A steered wheel module has to report its angle. An encoder rides on the module and is turned by the fixed outer teeth of the slewing ring; this is the gear on the encoder's shaft.

The ring has 123 teeth of module 5, 20° pressure angle and a profile shift of +0.5. The shaft stands 360 mm from the ring's axis. It is 10 mm in diameter, with a flat 0.5 mm deep. Heights are from the module's top plate: the ring's teeth run from 10 to 70 mm, the shaft ends at 38 mm, and a frame plate passes overhead at 55 mm. The module swivels ±100° at about 15°/s. The encoder takes almost no torque, but the reading should hold to about 0.1°. Nobody will lubricate this mesh, and hall dust gets in. Quantity: 96 a year.

The centre distance fixes the tooth count: 2 x (360/5 - 0.5) - 123 = 20 teeth of module 5. The gear turns 6.15 times as fast as the module, so ±100° becomes about 1.7 turns each way.

With hardly any torque and no lubrication, acetal is the right material: it runs dry against steel and machines cleanly. A 14 mm face is plenty. It sits from 12 to 26 mm above the plate, within the height of the ring's teeth. Each tooth is 0.25 mm thinner than nominal, as are the ring's, so the mesh doesn't bind; at the ring's 307.5 mm pitch radius the two together give about 0.1° of play. A hub 30 mm in diameter and 12 mm high brings the gear level with the shaft's end, 17 mm below the frame plate. It holds an M5 set screw that bears on the flat. The blank is turned from rod, its 10 mm bore reamed, and the teeth hobbed.

The part in CadQuery (millimetres):

```python
"""Encoder gear, hub upward; z = 0 is its lower face, 12 mm above the module's top plate."""

from math import acos, atan2, cos, degrees, hypot, pi, radians, sin, tan
import cadquery as cq


def polar(r, angle):
    return r * cos(radians(angle)), r * sin(radians(angle))


MODULE, BACKLASH, PRESSURE_ANGLE = 5, 0.25, 20
ENCODER_TEETH = 20
ENCODER_FACE = 14
ENCODER_HUB = (30, 12)
ENCODER_SHAFT = 10


def gear_outline(teeth, steps=6):
    """Involute spur teeth with the roots that a hob leaves, the first on +x."""
    pitch, deep, slope = MODULE * teeth / 2, 1.25 * MODULE, radians(PRESSURE_ANGLE)
    base, tip, root, corner = pitch * cos(slope), pitch + MODULE, pitch - deep, 0.2 * MODULE
    thick = pi * MODULE / 2 - BACKLASH
    land = (pi * MODULE - thick) / 2 - deep * tan(slope) - corner * tan(pi / 4 - slope / 2)

    def involute(r):
        roll = acos(base / r)
        return r, degrees(thick / (2 * pitch) + tan(slope) - slope - tan(roll) + roll)

    def trochoid(lean):
        down = deep - corner * (1 - cos(lean))
        aside = down * tan(lean)
        return hypot(pitch - down, aside), degrees(pi / teeth - atan2(aside, pitch - down) + (aside - land - corner * sin(lean)) / pitch)

    foot = [trochoid((pi / 2 - slope) * (k / steps) ** 0.7) for k in range(steps + 1)]
    flank = [foot[-1], *[involute(foot[-1][0] + (tip - foot[-1][0]) * (k / steps) ** 1.5) for k in range(1, steps + 1)]]

    outline = cq.Workplane("XY").moveTo(*polar(root, -foot[0][1]))
    for k in range(teeth):
        a = 360 * k / teeth
        outline = (
            outline
            .spline([polar(r, a - half) for r, half in foot[1:]], includeCurrent=True)
            .spline([polar(r, a - half) for r, half in flank[1:]], includeCurrent=True)
            .threePointArc(polar(tip, a), polar(tip, a + flank[-1][1]))
            .spline([polar(r, a + half) for r, half in flank[-2::-1]], includeCurrent=True)
            .spline([polar(r, a + half) for r, half in foot[-2::-1]], includeCurrent=True)
            .threePointArc(polar(root, a + 180 / teeth), polar(root, a + 360 / teeth - foot[0][1]))
        )
    return outline.close()


gear = (
    gear_outline(ENCODER_TEETH)
    .extrude(ENCODER_FACE)
    .union(cq.Workplane("XY", origin=(0, 0, ENCODER_FACE)).circle(ENCODER_HUB[0] / 2).extrude(ENCODER_HUB[1]))
    .cut(cq.Workplane("XY").circle(ENCODER_SHAFT / 2).extrude(ENCODER_FACE + ENCODER_HUB[1]))
)

encoder_gear_screw = (
    cq.Workplane("YZ", origin=(0, 0, ENCODER_FACE + ENCODER_HUB[1] / 2))
    .circle(5 / 2)
    .extrude(ENCODER_HUB[0] / 2)
)

result = gear.cut(encoder_gear_screw)
```
